This tube takes paint at 10 bar from a valve body through the middle of a hollow turbine to the injector. Rinse water runs in the space round it, and the two must never mix.

Datum is the valve body's face. Behind it the body has a 5.1 mm hole, 4.3 mm deep, with a 4 mm paint way beyond. In front stands a steel holder with a 5.05 mm hole up to 3.5 mm, opening there into an 11 mm bore. It presses on a 2 mm flat rubber seal, which lies in a recess 1.55 mm deep in the body's face, has a 5.1 mm hole for the tube, and keeps paint from the rinse port beside it. At the far end a diffuser with a 6.1 mm bore surrounds the tube, and an injector with a 1.8 mm bore has its face at 101.2 mm. Between tube and injector goes an O-ring, 3 mm inside and 1.5 mm thick, to be squeezed to 1.2 mm.

Waterborne paint and cleaner pass through daily. Paint held in the tube is lost at each colour change. Yearly need: 300.

Paint and cleaner call for stainless 316. Drawn tube of 6 mm with a 3 mm bore already has the long hole, 35 diameters deep, so only the ends are turned.

The 3 mm bore holds 0.7 ml over the 104 mm length; 4 mm would waste 1.3 ml at each colour change. Pressure hardly matters: at the thinnest wall, 1 mm, 10 bar gives 2.1 MPa at the bore.

The first 7.5 mm are turned to 5 mm. This spigot passes through the holder and 4 mm into the valve body, where it lines up with the paint way. The shoulder it leaves stands on the holder's floor at 3.5 mm. That fixes the tip at 100 mm, 1.2 mm from the injector, and so sets the O-ring's squeeze. A flush laser weld on the holder's underside then closes the gap, 0.025 mm a side, between paint and rinse.

The model, in FreeCAD:

```python
"""Paint tube."""

import math

import FreeCAD as App
import Part
from FreeCAD import Vector

EDGE = 0.3
TUBE_PILOT = 4
FEED_FLANGE_T = 3
TUBE_D, TUBE_BORE, TUBE_SPIGOT_D, TUBE_END = 6, 3, 5, 100


def contour(corners):
    """The corners with their chamfers worked out, as (r, z)."""
    points = []
    for before, c, after in zip(corners[-1:] + corners, corners, corners[1:] + corners):
        if len(c) == 2:
            points.append(c)
            continue
        r, z, chamfer = c
        for other in (before, after):
            share = chamfer / math.dist(c[:2], other[:2])
            points.append((r + (other[0] - r) * share, z + (other[1] - z) * share))
    return points


def half_section(corners):
    """The face of a turned piece. Its corners run from the back of the bore outward, up the outside and back down the bore."""
    points = [Vector(r, 0, z) for r, z in contour(corners)]
    return Part.Face(Part.makePolygon(points + points[:1]))


FEED_FLOOR = FEED_FLANGE_T + 0.5
TUBE_SECTION = [
    (TUBE_BORE / 2, -TUBE_PILOT),
    (TUBE_SPIGOT_D / 2, -TUBE_PILOT, EDGE),
    (TUBE_SPIGOT_D / 2, FEED_FLOOR),
    (TUBE_D / 2, FEED_FLOOR),
    (TUBE_D / 2, TUBE_END, 0.2),
    (TUBE_BORE / 2, TUBE_END),
]

tube = half_section(TUBE_SECTION).revolve(Vector(0, 0, 0), Vector(0, 0, 1), 360)

result = tube
Part.show(result)
```
